To load a tamping rammer, someone takes hold low down at the back of its leg and lifts that end: 350 N, or 700 N with a snatch. The grip shares two M12 bolts with the foot; measured from the leg's axis and the flat seat on its flange, they stand at ±66 mm across and 63 mm behind, rise 43 mm above the seat and take 12 mm high nuts with 26 mm flanges, while the leg's sleeve reaches 67 mm behind the axis and a plug boss at mid-width reaches 78 mm, 3 mm above the seat. It lives in mud and constant shaking, and 3,000 are wanted each year.

A gloved hand needs a bar well clear of the leg, carried on two feet. I cast the whole bow in aluminium A356 in a die, drill it and powder coat it.

The bar starts 102 mm behind the axis, which leaves about 35 mm to the sleeve for fingers. At mid-width the plug boss leaves only 24 mm beside the bar's lower edge, which a 20 mm finger in a 2 mm glove just fills. The bar is 22 mm wide and 18 mm high, with its upper edges rounded by 2 mm. The fingers lift on its underside, on two rims only 4.5 mm wide, which would dig in if they were sharp. So both edges of each rim are rounded by 2 mm too. The die therefore parts 2 mm up, where the bar is widest, and the flash there is trimmed flush before coating.

Bar and arms are hollow from below, with 4.5 mm walls and a 5 mm top, so the casting stays even and light. The feet stay solid, because the nuts clamp them.

With 700 N in the middle of a 160 mm span the bar bends with 28 Nm. With its edges rounded, its section modulus is about 560 mm³, so it sees about 50 MPa. That is little more than half the alloy's yield as cast, some 90 MPa; only a T6 heat treatment would bring the yield near 185 MPa. At 18 mm thick, the feet leave room for the full nut on the bolts.

CAD program (CadQuery, mm):

```python
"""Grab handle."""

import math
import cadquery as cq

CLEAR = {6: 6.6, 8: 9, 10: 11, 12: 13}
GRAB_H = 18
BOLT_X, BOLT_Y = 66, 63


def sketch(corners, z):
    """A flat face at height z through corners (x, y, radius)."""
    face = cq.Face.makeFromWires(cq.Wire.makePolygon([cq.Vector(x, y, z) for x, y, _ in corners], close=True))
    for x, y, radius in corners:
        corner = cq.Vector(x, y, z)
        nearest = min(face.Vertices(), key=lambda v: (v.Center() - corner).Length)
        face = face.fillet2D(radius, [nearest])
    return face


def inset(corners, by):
    """The corners with every side moved inward by one distance."""
    count = len(corners)
    points = [cq.Vector(x, y, 0) for x, y, _ in corners]
    way = math.copysign(1, sum(points[k - 1].cross(points[k]).z for k in range(count)))
    normals = [cq.Vector(0, 0, way).cross(points[(k + 1) % count] - points[k]).normalized() for k in range(count)]
    moved = []
    for k, (x, y, r) in enumerate(corners):
        a, b = normals[k - 1], normals[k]
        turn = a.cross(b).z
        radius = max(r - math.copysign(1, turn * way) * by, 1)
        moved.append((x + by * (b.y - a.y) / turn, y + by * (a.x - b.x) / turn, radius))
    return moved


def mirrored(half):
    return half + [(-x, y, r) for x, y, r in reversed(half)]


def drafted(corners, start, end, angle):
    """An extrusion that narrows from start to end."""
    narrowed = inset(corners, abs(end - start) * math.tan(math.radians(angle)))
    wires = [sketch(corners, start).outerWire(), sketch(narrowed, end).outerWire()]
    return cq.Workplane(obj=cq.Solid.makeLoft(wires, True))


BOLTS = [(x, BOLT_Y) for x in (BOLT_X, -BOLT_X)]

bow = mirrored([(52, 80, 4), (52, 49, 12), (80, 49, 12), (102, 96, 12), (84, 124, 20)]) + [(-62, 102, 8), (62, 102, 8)]

# hollow under the grip, with the feet left solid; its ends have round corners, so that the rounds on the rims run on
grip = mirrored([(51, 77.8, 7.5), (93.5, 77.8, 7.5), *bow[3:5]]) + bow[-2:]
hollow = drafted(inset(grip, 4.5), 0, GRAB_H - 5, 5)

handle = drafted(bow, 0, GRAB_H, 2).faces(">Z").edges().fillet(2).cut(hollow)
handle = handle.faces("<Z").edges().fillet(2)  # the fingers lift on these rims
handle = (
    handle.copyWorkplane(cq.Workplane("XY", origin=(0, 0, GRAB_H)))
    .pushPoints(BOLTS)
    .hole(CLEAR[12])
)

result = handle
```
